- Hollow drive shaft in a robot's forearm: 2.2 N m peak at 4,900 rpm. 300 a year.
- Datum: its rear end, z = 0; the front end is at z = 522.
- Rear: a belt pulley, bore 19.5, 21 long, with two M4 set screws at right angles at z = 3.
- Outside it runs in a sealed needle bearing for 20 mm at z = 22 to 38, in a lip seal at 486 to 494, and in a 20 × 32 × 7 ball bearing at 498.5 to 505.5. A snap ring stops that bearing on its rear side.
- Front: a gear, bore 20, with two M4 set screws at z = 513.5.
- Inside, a 10 mm shaft turns at up to 5,000 rpm, in a 10 × 14 × 14 needle bearing at each end. It must not whirl. A 10.2 × 19.8 × 1.5 thrust washer runs on each end face and holds that shaft lengthwise.
- The shaft goes in rear end first, through the seals. The narrowest passage is 22.

Needles and seal lips run straight on this shaft, so it must be hard and ground. I cut it from solid hardened shafting of 20 and gun-drill it 12 right through: stock hollow shafting of 20 usually has a 14 bore, too wide for the bushes' 13 seats. Only the soft core is drilled and counterbored. At 2.2 N m the shear is about 2 MPa.

The inner shaft sets the inside. Held only at its ends, 508 apart, it would whirl at about 4,700 rpm, below its top speed. A 10 × 13 × 10 bronze bush, 70 to 80 inside each end, cuts the free span to 372. Merely hinged there, it would whirl at about 8,700; but each bush and its needle bearing, 68 apart, also keep the shaft from tilting, which lifts that to about 16,000. The way to the bush is 13.5, wider than the bush but narrower than the needle bearing's 14 seat.

The rear 21 mm are ground to 19.5. A thin fitting sleeve can then cover the flats there while they pass the seals, and a short cone hands the lips over. Each pair of set screws has two flats, 0.5 deep. The snap ring's groove is 19.2, and ends and mouths have 0.4 lead-ins.

The part in FreeCAD (millimetres):

```python
"""Middle shaft."""

import math
import FreeCAD as App
import Part
from FreeCAD import Vector

B6804 = (20, 32, 7)
HK1014 = (10, 14, 14)
STEADY_BUSH = (10, 13, 10)
THRUST_WASHER = (10.2, 19.8, 1.5)
WR20_GROOVE, WR20_WIDE = 19.2, 1.3
GEAR_CENTRE = 450  # apex of the front gear's cone; stations count from the elbow's axis, and this shaft's rear end is at -107.5
WAVE_25_HEIGHT = 21
ROLL_SEAT = 357
PULLEY_LONG = 21
PULLEY_MIDDLE = 13.5
PULLEY_SCREW = 3
TILT_BELT = -94
MITRE_BACK = 34
ROLL_OUTPUT = ROLL_SEAT + WAVE_25_HEIGHT
MIDDLE_SHAFT, MIDDLE_BORE, MIDDLE_FROM, MIDDLE_TO = 20, 12, TILT_BELT - PULLEY_MIDDLE, GEAR_CENTRE - MITRE_BACK - THRUST_WASHER[2]
STEADY_SEAT, STEADY_WAY = 80, 13.5  # a bush behind each needle bearing, small enough to pass its seat, puts the inner shaft's whirling speed at three times its top speed
MIDDLE_STUB = 19.5
STUB_CONE = 1
LEAD_IN = 0.4  # on both ends of the shaft, and in its mouths
DRIVER_SCREW = 44
FLAT_DEEP = 0.5
FLAT_LONG = 8
MIDDLE_FLATS = [(MIDDLE_STUB, PULLEY_SCREW), (MIDDLE_SHAFT, GEAR_CENTRE - DRIVER_SCREW - MIDDLE_FROM)]
NECK_FLOOR = 20
MIDDLE_LONG = MIDDLE_TO - MIDDLE_FROM
MIDDLE_SHOULDER = ROLL_OUTPUT + NECK_FLOOR - B6804[2] - MIDDLE_FROM
MIDDLE_GROOVE = (WR20_GROOVE, MIDDLE_SHOULDER - WR20_WIDE, MIDDLE_SHOULDER)
MIDDLE_MOUTH = [(HK1014[1] / 2, 0, -LEAD_IN), (HK1014[1] / 2, HK1014[2]), (STEADY_WAY / 2, HK1014[2]), (STEADY_WAY / 2, STEADY_SEAT - STEADY_BUSH[2] - 1),
                (STEADY_BUSH[1] / 2, STEADY_SEAT - STEADY_BUSH[2]), (STEADY_BUSH[1] / 2, STEADY_SEAT), (MIDDLE_BORE / 2, STEADY_SEAT)]  # alike at both ends
MIDDLE_PROFILE = [(MIDDLE_STUB / 2, 0, -LEAD_IN), (MIDDLE_STUB / 2, PULLEY_LONG), (MIDDLE_SHAFT / 2, PULLEY_LONG + STUB_CONE), (MIDDLE_SHAFT / 2, MIDDLE_LONG, -LEAD_IN),
                  *((r, MIDDLE_LONG - z, *edge) for r, z, *edge in MIDDLE_MOUTH), *MIDDLE_MOUTH[::-1]]


def corners(points):
    """The outline with each chamfer written out as two corners."""
    out = []
    for before, p, after in zip(points[-1:] + points, points, points[1:] + points[:1]):
        if len(p) > 2:
            out += [tuple(p[i] - p[2] * (q[i] - p[i]) / math.dist(p[:2], q[:2]) for i in (0, 1)) for q in (before, after)]
        else:
            out.append(p)
    return out


def turn(profile):
    """Revolves a profile of (radius, height) about the Z axis."""
    points = [Vector(r, 0, z) for r, z in corners(profile)]
    face = Part.Face(Part.makePolygon(points + points[:1]))
    return face.revolve(Vector(0, 0, 0), Vector(0, 0, 1), 360)


def flats(shaft, z):
    """Two flats at right angles under a pair of set screws."""
    low = shaft / 2 - FLAT_DEEP
    start = z - FLAT_LONG / 2
    return [Part.makeBox(shaft - low, 2 * shaft, FLAT_LONG, Vector(low, -shaft, start)),
            Part.makeBox(2 * shaft, shaft - low, FLAT_LONG, Vector(-shaft, low, start))]


def ring_groove(shaft, floor, start, end):
    outer = Part.makeCylinder((shaft + 1) / 2, end - start, Vector(0, 0, start))
    inner = Part.makeCylinder(floor / 2, end - start, Vector(0, 0, start))
    return outer.cut(inner)


shaft = turn(MIDDLE_PROFILE)
shaft = shaft.cut(ring_groove(MIDDLE_SHAFT, *MIDDLE_GROOVE))
for seat in MIDDLE_FLATS:
    for flat in flats(*seat):
        shaft = shaft.cut(flat)

result = shaft.removeSplitter()
Part.show(result)
```
